At the back of a tracked saw's hull, a window 304 mm wide and 216 mm high lets the track gearmotors in and out. This part closes it against mud, rain and spray. Ten M6 studs, 12 mm long, stand round the window. From its centre they lie at 165 mm to each side, at heights of −120, 0 and 120 mm, and at 55 mm to each side, at heights of −120 and 120 mm. Foam 3 mm thick lies under the part, and steel rings on the studs stop its squeeze at 2 mm. The hull's side plates leave 364 mm between them and stand 8 mm proud of the window's wall. Nothing but the foam and splashing mud loads it. The yearly need is 200.

This is a lid that has to press foam evenly and come off with a spanner. A flat plate of 2 mm S235 is enough, because the studs are never more than 120 mm apart and the rings take the nuts' force. With the foam at 2 mm, its outer face stands 4 mm off the wall, so the side plates still shield its edge. A nut then has 8 mm of stud left.

The plate measures 354 × 264 mm. It overlaps the window by 25 mm at the sides and 24 mm above and below, which leaves the foam a closed band round every stud. It clears the side plates by 5 mm each. The ten holes are 6.6 mm, to take up the scatter of the studs, and the corners are rounded to 10 mm. Laser cutting gives outline and holes in one go, with no bend; then it is powder-coated.

CAD program (FreeCAD, mm):

```python
"""Tail cover."""

import FreeCAD as App
import Part
from FreeCAD import Vector

CLEAR = {3: 3.2, 4: 4.5, 5: 5.5, 6: 6.6, 8: 9, 10: 11, 12: 13.5, 16: 17.5}
size = (354, 264)
t = 2
screws = [(55 * i, 120 * j) for i in (-3, -1, 1, 3) for j in (-1, 0, 1) if abs(i) == 3 or j]


def holes(plate, d, spots):
    """Round holes in the plate at hand."""
    return plate.cut([Part.makeCylinder(d / 2, t + 2, Vector(x, y, -1)) for x, y in spots])


part = Part.makeBox(size[0], size[1], t, Vector(-size[0] / 2, -size[1] / 2, 0))
corners = [e for e in part.Edges if e.BoundBox.ZLength > t / 2]
part = part.makeFillet(10, corners)
part = holes(part, CLEAR[6], screws)

result = part
Part.show(result)
```
